Twice on its left side, a robot mower needs a bare conductor against which the charging station's sprung contact can press and slide. Each must offer at least 40 mm of straight line. It is held by a plastic carrier with two holes 53 mm apart, which can be made up to 6 mm wide to suit. Measured inward from the conductor's centreline, a rib of the carrier supports it at about 2 mm, the seats for its fixings are at 9 mm, and nothing may reach beyond 20 mm. One end also takes the ring terminal of a 1 mm² lead. The station presses with up to 10 N and feeds 1.8 A at 29.4 V. Rain, fertiliser and daily rubbing are normal, and 40,000 are used a year.

A plated strip would wear through to its base metal where the station rubs. I use solid 304 stainless steel, which is the same all the way through and does not rust in the rain. At 1.8 A its higher resistance does not matter over such a short length.

The form is a bow of 4 mm rod with two legs, 53 mm apart. Bends of 5 mm radius leave 43 mm of straight line, and their round shoulders let the station's contact slide on from either end. Even without the rib, 10 N in the middle would stress the rod by only 10 × 53/4/6.3 = 21 MPa.

The legs are 16 mm long and carry M4 threads over their last 9 mm. The thread begins 2 mm before the seat, so a nut can draw the bow down on its rib, and 7 mm remain for terminal and locknut. Rod, thread and two bends make the whole piece, with no weld that could corrode.

The part in CadQuery (millimetres):

```python
"""Charging contact. A bow of stainless rod; its legs point along +y and are threaded M4."""

import cadquery as cq

CONTACT_D = 4
CONTACT_SPAN = 53
CONTACT_BEND = 5
CONTACT_LEG = 16

half = CONTACT_SPAN / 2
path = (
    cq.Workplane("XY")
    .moveTo(-half, CONTACT_LEG)
    .lineTo(-half, CONTACT_BEND)
    .tangentArcPoint((CONTACT_BEND, -CONTACT_BEND))
    .lineTo(half - CONTACT_BEND, 0)
    .tangentArcPoint((CONTACT_BEND, CONTACT_BEND))
    .lineTo(half, CONTACT_LEG)
)
contact = (
    cq.Workplane("XZ", origin=(-half, CONTACT_LEG, 0))
    .circle(CONTACT_D / 2)
    .sweep(path)
)

result = contact
```
